This is the body of a fanless servo motor: it holds the stator, joins both end pieces and sheds about 250 W. Datum: front end z = 0, rear end z = -302.

- Stator: 122.1 across, from z = -39 to -199, inserted from the front into the hot tube; 84 N m peak at up to 110 °C.
- Two pins, 6 m6 by 10, stand in the stator's keyway on the underside, tips at radius 59, at z = -54 and -184.
- Potting round the stator must stop it moving forward.
- A lead duct, 119.9 across, is bonded in behind the stator.
- End pieces: spigots 122.96 across and 9 long, with O-rings. M6 screws on a 142 circle reach up to 14 mm in: in front 15° either side of each diagonal, behind at 30°, 150°, 210° and 330°.
- Four M10 mounting bolts on a 165 circle, on the diagonals, need 12 mm of room round their centres.
- Within 155 mm square; coolant splash; 4,000 a year.

One constant section over 302 mm suits an extrusion, and 6063-T6 carries the heat well. The outline is 140 mm across four flat bands 91 wide, with grooved edges. Between them the corners drop to a 139 circle, which leaves 12.8 mm round each bolt's centre.

The raw bore of 119 leaves 1.5 mm a side for the 122 seat. A 123 register at each end lets the stator pass to a 1 mm shoulder at z = -199, where the bore narrows to 120. A 4 mm groove in front of the shoulder gives the hone its run-out, so seat and registers are finished in one holding. A second groove, at z = -29 to -33, keys the potting.

The 0.1 mm shrink fit is lost near 90 °C, so the pins carry the torque: 84 N m at 60 mm is 1,400 N, 700 each. Their holes are reamed to 5.98, which keeps them tight and shut. Threads are 16 deep.

CAD program (build123d, mm):

```python
"""Housing tube. z = 0 is the front end."""

import functools
import math
from build123d import *

FRAME = 140
REGISTER_D = 123  # centres flange and shield in the tube
BOLT_PCD = 142
FLANGE_BOLT_ANGLES = [45 + 90 * k + side for k in range(4) for side in (-15, 15)]
SHIELD_BOLT_ANGLES = [30, 150, 210, 330]
TAP_DRILL = {2.5: 2.05, 3: 2.5, 4: 3.3, 5: 4.2, 6: 5.0, 8: 6.8, 10: 8.5}
DRILL_POINT = 140
FLANGE_T = 18
TUBE_L, BAND_W, CHANNEL_D, CHANNEL_FILLET = 302, 91, 139, 6
GROOVE_W, GROOVE_DEPTH, GROOVE_FIRST, GROOVE_PITCH, GROOVES = 3.6, 3.6, 30.5, 5.6, 3
RIB_R = 0.7
RAW_BORE, REAR_BORE, REGISTER_L = 119, 120, 10  # as extruded, and as bored behind the stator's shoulder
UNDERCUT_D, UNDERCUT_W, RESIN_KEY_AT = 123.6, 4, 29  # two grooves: the hone's run-out, and a key for the potting
STOP_PIN_D, STOP_PIN_L, STOP_PIN_TIP, STOP_PIN_ANGLE, STOP_PIN_INSET = 6, 10, 59, 270, 15  # in the underside, sunk and sealed
STOP_PIN_PRESS = 0.02  # m6 pins in P7 holes
STOP_PIN_HOLE = STOP_PIN_D - STOP_PIN_PRESS
TUBE_THREAD, TUBE_DEPTH = 16, 20
STACK_X, STACK_L = -57, 160
STATOR_D = 122


def polar(radius, angle):
    return radius * math.cos(math.radians(angle)), radius * math.sin(math.radians(angle))


def circle_points(pcd, angles):
    return [polar(pcd / 2, angle) for angle in angles]


def lean(height, degrees):
    return height * math.tan(math.radians(degrees))


def half_section(*corners, plane=Plane.XZ):
    """A closed outline through (radius, z) or (radius, z, corner radius)."""
    with BuildSketch(plane) as section:
        Polygon(*[corner[:2] for corner in corners], align=None)
        for corner in corners:
            if len(corner) == 3:
                fillet(section.vertices().sort_by_distance((*corner[:2], 0))[0], corner[2])
    return section.sketch


def ring_section(inner_d, outer_d, z0, z1):
    return half_section((inner_d / 2, z0), (outer_d / 2, z0), (outer_d / 2, z1), (inner_d / 2, z1))


@functools.cache
def tapped_hole(size, thread, depth):
    """The room of a blind tapped hole that goes down from z = 0."""
    core = TAP_DRILL[size] / 2
    with BuildPart() as hole:
        revolve(half_section((0, 0), (size / 2, 0), (size / 2, -thread), (core, -thread), (core, -depth),
                             (0, -depth - lean(core, 90 - DRILL_POINT / 2))), Axis.Z)
    return hole.part


def body_outline(grooves):
    """Four flat bands with a channel at each corner, where the mounting bolts pass."""
    with BuildSketch() as outline:
        Rectangle(FRAME, BAND_W)
        Rectangle(BAND_W, FRAME)
        Circle(CHANNEL_D / 2)
        fillet([v for v in outline.vertices() if math.hypot(v.X, v.Y) < FRAME / 2], CHANNEL_FILLET)
        if grooves:
            with PolarLocations(FRAME / 2, 4):
                with Locations([(0, side * (GROOVE_FIRST + k * GROOVE_PITCH)) for side in (1, -1) for k in range(GROOVES)]):
                    RectangleRounded(2 * GROOVE_DEPTH, GROOVE_W, 1.2, mode=Mode.SUBTRACT)
        fillet([v for v in outline.vertices() if max(abs(v.X), abs(v.Y)) > FRAME / 2 - 0.01], RIB_R)
    return outline.sketch


def stop_pin_places():
    """In the tube's coordinates, at the tip of each pin, with z outward."""
    front = FLANGE_T + STACK_X
    return [Pos(0, 0, z) * Rot(0, 0, STOP_PIN_ANGLE) * Pos(STOP_PIN_TIP, 0, 0) * Rot(0, 90, 0) for z in (front - STOP_PIN_INSET, front - STACK_L + STOP_PIN_INSET)]


register, seat, rear = REGISTER_D / 2, STATOR_D / 2, REAR_BORE / 2
shoulder = FLANGE_T + STACK_X - STACK_L
with BuildPart() as tube:
    extrude(body_outline(grooves=True), amount=-TUBE_L)
    # A register at each end, and the stator's seat with its shoulder
    revolve(half_section((0, 0), (register + 0.6, 0), (register, -1.5), (register, -REGISTER_L), (seat, -REGISTER_L - 1), (seat, shoulder), (rear, shoulder),
                         (rear, REGISTER_L + 1.5 - TUBE_L), (register, REGISTER_L - TUBE_L), (register, 1.5 - TUBE_L), (register + 0.6, -TUBE_L), (0, -TUBE_L)),
            Axis.Z, mode=Mode.SUBTRACT)
    for z in (shoulder, -RESIN_KEY_AT - UNDERCUT_W):
        revolve(ring_section(RAW_BORE, UNDERCUT_D, z, z + UNDERCUT_W), Axis.Z, mode=Mode.SUBTRACT)
    with Locations(stop_pin_places()):  # reamed
        Cylinder(STOP_PIN_HOLE / 2, 2 * STOP_PIN_L, align=(Align.CENTER, Align.CENTER, Align.MIN), mode=Mode.SUBTRACT)
    with Locations(circle_points(BOLT_PCD, FLANGE_BOLT_ANGLES)):
        add(tapped_hole(6, TUBE_THREAD, TUBE_DEPTH), mode=Mode.SUBTRACT)
    with Locations([Location((x, y, -TUBE_L), (180, 0, 0)) for x, y in circle_points(BOLT_PCD, SHIELD_BOLT_ANGLES)]):
        add(tapped_hole(6, TUBE_THREAD, TUBE_DEPTH), mode=Mode.SUBTRACT)

result = tube.part
```
